A welding positioner hangs between two steel box columns, and this part joins each column to the platform. The column is 300 x 540 mm outside with 10 mm walls and stands centred on it. Below lies a 520 x 780 platform pad with ten M16 threads, measured from the column's centre at x ±220 and y 0, ±175 and ±350; shims 2 mm thick slide in between pad and part to align the column. The pad has a central opening of 220 x 460, and in one of the two columns a 36 mm cable sleeve rises through it and this part, at about x 30, y 170. It carries about 1 t, and an emergency stop adds 4.7 kN m about the x axis. We need 120 a year for a dusty welding shop.

The overturning moment decides the thickness. Spread over the ten screws it pulls the outermost ones with 4.7 x 10⁶ x 350 / 612,500 = 2.7 kN each. They sit 106 mm out from the column's corners, where the plate is 314 mm wide across the corner: 2,700 x 106 / (314 x 20² / 6) = 14 MPa in 20 mm plate. That is low, so the joint stays stiff.

S235 plate is laser-cut, welded to the column, drilled in a jig and painted with it. The outline is 510 x 770, which keeps it 5 mm inside the pad all round. The ten holes are 17.5 mm, so the column can shift a little while it is shimmed.

Inside the column the plate carries little. A 220 x 460 window with 30 mm corners takes out 16 kg and still leaves 30 mm of plate inside each wall. It matches the pad's opening and must stay open: the cable sleeve passes through it, 230 - 170 - 18 = 42 mm from the nearest edge.

The part in CadQuery (millimetres):

```python
"""Column foot."""

import cadquery as cq

CLEAR = {3: 3.4, 4: 4.5, 5: 5.5, 6: 6.6, 8: 9, 10: 11, 12: 13.5, 16: 17.5}
COLUMN_FOOT, COLUMN_BOLT_X, COLUMN_BOLT_PITCH = (520, 780, 20), 220, 175
COLUMN_BOLTS = [(x, k * COLUMN_BOLT_PITCH) for x in (-COLUMN_BOLT_X, COLUMN_BOLT_X) for k in range(-2, 3)]

window = (
    cq.Workplane("XY")
    .rect(220, 460)
    .extrude(COLUMN_FOOT[2])
    .edges("|Z")
    .fillet(30)
)

foot = (
    cq.Workplane("XY")
    .rect(COLUMN_FOOT[0] - 10, COLUMN_FOOT[1] - 10)
    .extrude(COLUMN_FOOT[2])
    .edges("|Z")
    .fillet(8)
    .cut(window)
    .faces(">Z")
    .workplane(origin=(0, 0, COLUMN_FOOT[2]))
    .pushPoints(COLUMN_BOLTS)
    .hole(CLEAR[16])
)

result = foot
```
